- Task: separate the live wafer electrode from the earthed flange that carries it, and keep the joint vacuum-tight.
- Datum: electrode axis, on the underside of the live base (196 mm diameter).
- Below: the earthed flange, 200 mm across with a 78 mm bore.
- Seals: a 3.5 mm O-ring on each side, on a 104 mm circle, in grooves of the neighbours.
- Screws: six M5 x 40, evenly spaced on a 164 mm circle. Their heads bear 20 mm below the flange's top, and 6 mm or more must thread into the base. Insulating bushes of 9 mm stand 5 mm proud of the flange.
- Inside passes a 77 mm liner. Outside is an earthed shield of 200.1 mm bore; gaps to it should stay near 2 mm, too narrow for plasma.
- Loads: 300 W of RF at 13.56 MHz, with little stray capacitance wanted; 0.86 kN of air lifting the base.
- Vacuum outside the O-rings, air inside. 40 a year.

Two metal discs with a ceramic between them make a capacitor, which leads RF to earth past the plasma. So the ring should be about as thick as the screws allow. At 13 mm, 40 - 20 - 13 = 7 mm of thread is left in the base. The capacitance is then about 8.85 x 9.8 x 0.025/0.013 = 170 pF, and half the thickness would double it.

Alumina insulates well, gives off no gas and doesn't creep under the screws, as a plastic would. The ring is pressed and fired. Both faces are then ground, because the O-rings seal on them.

Its outside of 196 mm is flush with the live base and keeps the 2 mm gap to the shield. The 78 mm bore continues the flange's and clears the liner by 0.5 mm all round. Six plain 9.5 mm holes take the 9 mm bushes. The seal grooves stay in the metal, where they are easy to cut.

The part in build123d (millimetres):

```python
"""Insulator. z = 0 is its underside, on the earthed flange; the brief's datum, the underside of the live base, is at z = 13."""

import math
from build123d import *

HERE = Location()
ADD, CUT = Mode.ADD, Mode.SUBTRACT
ON = (Align.CENTER, Align.CENTER, Align.MIN)


def level(z):
    return Pos(0, 0, z)


def polar(r, angle):
    return r * math.cos(math.radians(angle)), r * math.sin(math.radians(angle))


def circle_of(r, count, start=0):
    return [polar(r, start + 360 * k / count) for k in range(count)]


PLATEN_D = 196
PLATEN_TOP = 1075
PLATEN_T = 23
PLATEN_BASE_T = 12
INSULATOR_T = 13
STEM_FLANGE_T = 15
STEM_BORE = 78
PLATEN_Z = PLATEN_TOP - PLATEN_T
PLATEN_BASE_Z = PLATEN_Z - PLATEN_BASE_T
INSULATOR_Z = PLATEN_BASE_Z - INSULATOR_T
STEM_FLANGE_Z = INSULATOR_Z - STEM_FLANGE_T
SCREW_BUSH_HOLE = 9.5
SCREW_BUSHES = [Pos(*spot, STEM_FLANGE_Z) for spot in circle_of(82, 6, 30)]


def turned(profile, at=HERE, angle=360, mode=ADD):
    """Revolves a profile of (r, z) about the z of at."""
    with BuildSketch(Plane.XZ) as section:
        Polygon(*profile, align=None)
    revolve(at * section.sketch, Axis(at.position, Plane(at).z_dir), angle, mode=mode)


def ring(d, bore, z0, z1, at=HERE, angle=360, mode=ADD):
    turned([(bore / 2, z0), (d / 2, z0), (d / 2, z1), (bore / 2, z1)], at, angle, mode)


def seen_from(at, place):
    """A place of the product in the coordinates of the piece at at."""
    return at.inverse() * place


def bore_at(at, places, d, z0, z1):
    with Locations(*[seen_from(at, place) * level(z0) for place in places]):
        Cylinder(d / 2, z1 - z0, align=ON, mode=CUT)


with BuildPart() as insulator:
    ring(PLATEN_D, STEM_BORE, 0, INSULATOR_T)
    bore_at(level(INSULATOR_Z), SCREW_BUSHES, SCREW_BUSH_HOLE, 0, STEM_FLANGE_T + INSULATOR_T)

result = insulator.part
```
